Design the part that carries a robot's track drive shaft outside its hull. All distances run outward from the hull's outer face. The hull plate is 6 mm thick and has a 60.4 mm hole, with four M6 screws on a 76 mm circle going through it into the gearmotor behind. The shaft runs in two 25 × 52 × 15 bearings, at -1 to 14 mm and at 56 to 71 mm, and a 35 × 52 × 7 lip seal sits at 73 to 80 mm. The sprocket's middle is at 105 mm, and its hub has a 70 mm flange that starts at 86 mm. Belt pull and tension together load the shaft with up to 1,200 N along the track at the sprocket, and the ground pushes up on it there with up to 550 N. It runs in mud and is hosed down. Yearly need: 60.

Pull and ground together make √(1,200² + 550²) = 1,320 N. With the sprocket overhung, the outer bearing takes the most: 1,320 × 98.5 / 57 = about 2,280 N. The seats have to be in line, so I turn the part from 6061-T6 bar.

A 60 mm spigot, 5.5 mm long, centres it in the hull. Behind it an 8 mm flange of 92 mm diameter takes the four screws. Its face and the screws go on with liquid sealant, or hosed water would follow the 0.2 mm gap round the spigot and the screw holes into the hull. The barrel is 62 mm across, which leaves the M6 heads 2 mm of room beside it.

Both bearing seats are 51.98 mm, a light press fit. The bore between them narrows to 46 mm, and its two shoulders locate the bearings. The outer seat runs on to the mouth at 80 mm, so the seal sits in the same bore. That end stays 6 mm clear of the sprocket hub's flange.

The barrel's wall round the bearings is 5 mm. At the flange's root the outer bearing's load makes 127 N m on a section modulus of 11,800 mm³, or 11 MPa.

The part in build123d (millimetres):

```python
"""Drive housing. Z runs outward along the shaft from the robot's middle, so the hull's outer face is at Z = 125."""

import math
from build123d import *

CLEAR = {2.5: 2.9, 3: 3.4, 4: 4.5, 5: 5.5, 6: 6.6, 8: 9, 10: 11}
BEARINGS = {"3200": (10, 30, 14), "F6001": (12, 28, 8), "6205": (25, 52, 15), "6802": (15, 24, 5), "6805": (25, 37, 7)}
JOURNAL_GRIP = 0.01
SEAT_GRIP = {"32": 0.02, "F6": 0.02, "62": 0.02, "68": 0.01}  # by series: thin rings take less
SEATS = {number: (bore + JOURNAL_GRIP, d - SEAT_GRIP[number[:2]], width) for number, (bore, d, width) in BEARINGS.items()}
HULL_HALF = 125
SIDE_T = 6
HULL_INNER = HULL_HALF - SIDE_T
DRIVE_PCD = 76
DRIVE_BEARINGS = (124, 181)


def polar(r, angle, about=(0, 0)):
    return about[0] + r * math.cos(math.radians(angle)), about[1] + r * math.sin(math.radians(angle))


def ring(pcd, count, first=0, about=(0, 0)):
    return [polar(pcd / 2, first + 360 * k / count, about) for k in range(count)]


def corners(points):
    """Each corner of a closed line, with the unit vectors in and out."""
    line = [Vector(p[:2]) for p in points]
    return [(b, (b - a).normalized(), (c - b).normalized()) for a, b, c in zip(line[-1:] + line, line, line[1:] + line[:1])]


def outline(points, outer=0, inner=0):
    """An anticlockwise polygon with its outer and inner corners rounded."""
    with BuildSketch() as sketch:
        Polygon(*points, align=None)
        for corner, way_in, way_out in corners(points):
            if radius := outer if way_in.cross(way_out).Z > 0 else inner:
                fillet(sketch.vertices().sort_by_distance(corner)[0], radius)
    return sketch.sketch


def disc(d, *points):
    with BuildSketch() as sketch:
        with Locations(*(points or [(0, 0)])):
            Circle(d / 2)
    return sketch.sketch


def pad(sketch, z0, z1, plane=Plane.XY, mode=Mode.ADD):
    extrude(plane.offset(min(z0, z1)) * sketch, abs(z1 - z0), dir=plane.z_dir, mode=mode)


def pocket(sketch, z0, z1, plane=Plane.XY):
    pad(sketch, z0, z1, plane, Mode.SUBTRACT)


def turned(profile, plane=Plane.XY, at=(0, 0), mode=Mode.ADD):
    """Revolves (diameter, z) or (diameter, z, chamfer) about the plane's normal."""
    points = []
    for (corner, way_in, way_out), row in zip(corners([(p[0] / 2, p[1]) for p in profile]), profile):
        points += [corner - way_in * row[2], corner + way_out * row[2]] if len(row) > 2 else [corner]
    origin = plane.from_local_coords(at)
    section = Plane(origin, plane.x_dir, -plane.y_dir) * outline([(p.X, p.Y) for p in points])
    revolve(section, Axis(origin, plane.z_dir), mode=mode)


def holes(points, d, z0, z1, plane=Plane.XY):
    pocket(disc(d, *points), z0, z1, plane)


(inner, outer), race = DRIVE_BEARINGS, SEATS["6205"][1]
with BuildPart() as part:
    turned([(race, HULL_INNER + 0.5, 0.5), (60, HULL_INNER + 0.5, 0.5), (60, HULL_HALF), (92, HULL_HALF, 0.5), (92, 133, 0.5), (62, 133), (62, 205, 1),
            (race, 205, 0.8), (race, outer), (46, outer), (46, inner + 15), (race, inner + 15)])
    holes(ring(DRIVE_PCD, 4, 45), CLEAR[6], HULL_HALF, 133)

result = part.part
```
